Every track wheel of a farm rover runs on a sealed bearing pressed into its hub, flush with the floor of a round recess. This part stops the bearing from working out of the open side.

Requirements
- Bearing: 47 mm outside. Only its outer ring may be touched; a 28 mm cap on the axle stands in the middle and doesn't turn.
- Hub: three M5 threads on a 62 mm circle. The recess is 78 mm across at its floor in the smallest wheel.
- From the recess's floor to the fixed plate outside the wheel: 6 mm, including screw heads 2.75 mm high.
- The hub's shoulder takes the track lugs' push. Take up to 1,000 N the other way, from stones and soil.
- 800 a year; mud.

At 800 a year and with so little depth, a flat laser-cut ring is the cheapest thing that works. It is S235 sheet, 2 mm thick, tumbled and powder coated.

- **Bore 41 mm:** it covers the outermost 3 mm of the bearing's outer ring, and stays 6.5 mm clear of the axle's cap.
- **Outside 76 mm:** it drops into the 78 mm recess with 1 mm all round.
- **Three 5.5 mm holes on 62 mm** for the M5 screws.

Sheet and screw head take 4.75 of the 6 mm, so 1.25 mm stays free to the fixed plate. The bearing's press fit resists a push of 1,000 N first, but at its loosest it may let go. The sheet would then bend between its three screws to about its yield of 235 MPa, by a rough sum, so that case is to be tested.

The model, in CadQuery:

```python
"""Bearing retainer."""

import cadquery as cq

SHOULDER_D = 41
RETAINER_D = 76
RETAINER_T = 2
RETAINER_PCD = 62
CLEAR = {3: 3.4, 4: 4.5, 5: 5.5, 6: 6.6, 8: 9, 10: 11, 12: 13.5}  # clearance holes

result = (
    cq.Workplane("XY")
    .circle(RETAINER_D / 2)
    .circle(SHOULDER_D / 2)
    .extrude(RETAINER_T)
    .faces(">Z")
    .workplane(origin=(0, 0, RETAINER_T))
    .polarArray(RETAINER_PCD / 2, 90, 360, 3)
    .hole(CLEAR[5])
)
```
